A robot's lifting struts push on steel cross pins, whose ends sit in aluminium plates. If a pin turned or crept, it would wear the aluminium. One end of each pin must be locked, and the lock must come off with a hand tool.

- Pin: 12 mm, standing 6 mm out of the plate. A slot across it, 3.175 mm wide, begins at the plate's face. Its flat floor is 3.5 mm from the pin's axis.
- Plate: two M4 threads, 9 mm to each side of the axis and 10.5 mm from it, on the slot's open side.
- Turning drag from the struts' eyes: up to 2 N m. Hardly any end load.
- Indoor use, no lubrication.
- Each robot has two such pins: 20 locks a year.

A flat plate that slides into the slot stops both movements at once: its edge on the slot's floor stops turning, and its faces stop creeping. It is laser cut from 3.04 mm stainless 304, which leaves 0.13 mm of play in the slot and needs no coating that could rub off.

The plate is 30 × 13.5 mm. Its long edge stands 3.55 mm from the pin's axis, 0.05 mm off the slot's floor, so the pin can turn by about half a degree each way with the holes centred on their screws. The holes leave 0.25 mm of play round the screws, though, which could let the pin turn by 3.6 degrees: the plate must be pressed on to the slot's floor while its screws are tightened. It reaches 2.4 mm into the pin.

Two 4.5 mm holes take the M4 screws, with at least 3.7 mm of metal round each. A drag of 2 N m pushes on the edge with 2,000 / 4.9 = 410 N, of which the nearer screw takes about 320 N. Corners of 2 mm radius and tumbling take off the sharp edges.

The model, in FreeCAD:

```python
"""Keeper for either pin. The origin is on the pin's axis; z = 0 is the outer face, and the face at z = -3.04 lies on the aluminium plate."""

import FreeCAD as App
import Part
from FreeCAD import Vector


def both(points):
    """The points and their mirror images about x = 0."""
    return [(side * x, y) for side in (1, -1) for x, y in points]


SHEET = 3.04
CLEAR = {2: 2.4, 2.5: 2.9, 3: 3.4, 4: 4.5, 5: 5.5, 6: 6.6, 8: 9}
KEEPER, KEEPER_SCREWS = (30, 13.5), both([(9, 10.5)])
KEEPER_FLOOR = 3.5


def circles(points, d):
    """Round cutters through the sheet."""
    return [Part.makeCylinder(d / 2, SHEET + 2, Vector(x, y, -SHEET - 1)) for x, y in points]


width, height = KEEPER
keeper = Part.makeBox(width, height, SHEET, Vector(-width / 2, KEEPER_FLOOR + 0.05, -SHEET))
corners = [e for e in keeper.Edges if abs(e.BoundBox.ZLength - SHEET) < 0.01]
keeper = keeper.makeFillet(2, corners)
keeper = keeper.cut(circles(KEEPER_SCREWS, CLEAR[4]))

result = keeper
Part.show(result)
```
